Design the resistance track for a flat heater that warms the roof or the floor of a vacuum chamber. It is bonded between two mica sheets of 260 × 120 mm and runs at up to 400 °C. It is wired in series with other heaters at 4.35 A and must give about 180 W.

Measured from the sheets' middle, clamping studs pass through 8 mm holes at -96, 0 and 96 mm along and 37 mm to either side. Metal at the sheets' edges and in those holes is earthed, so the track keeps 5 mm away. Two connecting tails, 9 mm wide, are welded on between 86 and 98 mm along, 7 mm to either side of the centre line. The upper mica has a window there, from 85 to 99 mm and 12.5 mm to either side. 1,600 a year are needed, two per oven.

180 W at 4.35 A asks for 9.5 ohms. Nichrome foil of 0.1 mm, cut as a meander, gives this on one flat sheet: 3.2 m of track 3.8 mm wide has 1.12 × 3.2 / (3.8 × 0.1) = 9.4 ohms. Laser cutting needs no die, and a tacky carrier holds the loose loops until they are bonded.

The lines are 6 mm apart, which leaves 2.2 mm between them. The loops end 5 mm from the mica's edge, and those beside a stud are shortened to stay 5 mm from its hole. Near the tails they also stop 5 mm outside the window, so only the connecting pads lie in it.

The track is mirrored about the centre line, so both ends come out side by side. Each ends in a pad as wide as its tail, 9 mm, which stays cooler than the track and gives the weld room.

The model, in FreeCAD:

```python
"""Low power heater element. For roof or floor: 3.2 m long, 9.5 ohms hot, 180 W at 41 V."""

import FreeCAD as App
import Part
from FreeCAD import Vector

UP = Vector(0, 0, 1)
HEATER_W = 120
HEATER_HOLE = 8
FOIL_T = 0.1
WIDE_TRACK_W = 3.8
TRACK_PITCH = 6
TRACK_LOOPS = 21
CREEPAGE = 5
POLE_AT = 7
TAIL_W = 9
TAIL_START = 86
BRACE_AT = 37
BRACE_STUDS = (-96, 0, 96)


def line(u0, v0, u1, v1):
    return Part.LineSegment(Vector(u0, v0, 0), Vector(u1, v1, 0)).toShape()


def bend(u, v, radius, rise):
    """Half circle about (u, v), above it if rise is 1, below it if -1."""
    return Part.Arc(
        Vector(u - radius, v, 0), Vector(u, v + rise * radius, 0), Vector(u + radius, v, 0)
    ).toShape()


width = WIDE_TRACK_W

turn = TRACK_PITCH / 2
margin, last = turn + width / 2, TRACK_LOOPS * TRACK_PITCH - turn

# Outline of the track on the +y side, both edges of each run and bend
u, v = -last, 0
edges = [line(u - width / 2, v, u + width / 2, v)]
for k in range(1, TRACK_LOOPS + 1):
    at_stud = any(abs(u + turn - stud) < HEATER_HOLE / 2 + CREEPAGE + margin for stud in BRACE_STUDS)
    tip = (BRACE_AT - HEATER_HOLE / 2 if at_stud else HEATER_W / 2) - CREEPAGE - margin
    for side in (-width / 2, width / 2):
        edges.append(line(u - side, v, u - side, tip))
        edges.append(bend(u + turn, tip, turn + side, 1))
    u += TRACK_PITCH
    at_pad = u + turn + margin > TAIL_START - CREEPAGE
    v = POLE_AT if k == TRACK_LOOPS else margin + (POLE_AT + TAIL_W / 2 + 1 + CREEPAGE if at_pad else turn / 2)
    for side in (-width / 2, width / 2):
        edges.append(line(u + side, tip, u + side, v))
        if k < TRACK_LOOPS:
            edges.append(bend(u + turn, v, turn - side, -1))
    if k < TRACK_LOOPS:
        u += TRACK_PITCH
edges.append(line(u - width / 2, v, u + width / 2, v))

track = Part.Face(Part.Wire(Part.sortEdges(edges)[0])).extrude(UP * FOIL_T)
tail = Part.makeBox(
    last + width / 2 - TAIL_START, TAIL_W, FOIL_T, Vector(TAIL_START, POLE_AT - TAIL_W / 2, 0)
)
half = track.fuse(tail)

result = half.fuse(half.mirror(Vector(0, 0, 0), Vector(0, 1, 0))).removeSplitter()
Part.show(result)
```
